Eight coil spring ends in a small electric tug need locating, four on its wheel suspension and four on its tow pins. Every spring has closed ends, is 55 mm outside and 45 mm inside, and presses with up to 640 N. Each end faces a flat steel surface with an M10 socket screw on the spring's axis, whose head is 16 mm across and 10 mm high. Two of these surfaces, under the bar that carries the tow pins, are only 20 mm wide. At the end of its travel the shortest spring is 74 mm long, and it must not rub on anything inside it. The lower seats of the suspension ride on a swinging arm, which tilts them by 1.7° and shifts them 4.5 mm sideways at either end of its travel. One design should serve all eight places, which makes 320 a year.

A round part on a central screw suggests turning, and at 320 a year bar stock in a lathe needs no tooling. I choose 6061 aluminium: 640 N spread over a ring from 44 to 55 mm across is under 1 MPa, so steel would only add weight. On the 20 mm bar the seat overhangs by 17.5 mm on each side. Even half the load, 320 N, at its rim bends the 16 mm high spigot there with under 5 MPa.

The spring stands on a 4 mm flange of its own outside diameter. A 44 mm spigot centres it with 0.5 mm all round. From 4 mm above the flange the spigot tapers to 36 mm at its top, so the coil finds its way on and the spring doesn't rub. Only the end coil, 5 mm high, lies still. At the first moving coil, whose wire has its middle 7.5 mm above the flange, a spring that stands to one side uses up 0.5 mm, and the swinging arm's shift and tilt up to 0.7 mm more. A spigot that stayed 44 mm across would have only 0.5 mm to give there; the taper gives 1.95 mm, as the round wire would meet the slope a little below its middle.

The screw head sits in a 17 mm counterbore, 6 mm deep, with 10 mm of metal left under it. The head then stands only 4 mm above the 16 mm seat. With their screw heads, two facing seats take up 32 mm inside the shortest spring and leave 42 mm free.

CAD program (CadQuery, mm):

```python
"""Spring seat."""

import cadquery as cq

CLEAR = {3: 3.4, 4: 4.5, 5: 5.5, 6: 6.6, 8: 9, 10: 11, 12: 13.5}
SEAT_D, SEAT_SPIGOT, SEAT_FLANGE, SEAT_FLOOR, SEAT_H = 55, 44, 4, 10, 16


def turned(*profile):
    """A round body about Z from its half section, given as (diameter, z)."""
    return (
        cq.Workplane("XZ")
        .polyline([(d / 2, z) for d, z in profile])
        .close()
        .revolve(360, (0, 0), (0, 1))
    )


# The spigot is straight beside the end coil only, and tapers clear of the moving coils
outside = [(SEAT_D, 0), (SEAT_D, SEAT_FLANGE), (SEAT_SPIGOT, SEAT_FLANGE), (SEAT_SPIGOT, SEAT_FLANGE + 4), (SEAT_SPIGOT - 8, SEAT_H)]

result = turned((CLEAR[10], 0), *outside, (17, SEAT_H), (17, SEAT_FLOOR), (CLEAR[10], SEAT_FLOOR))
```
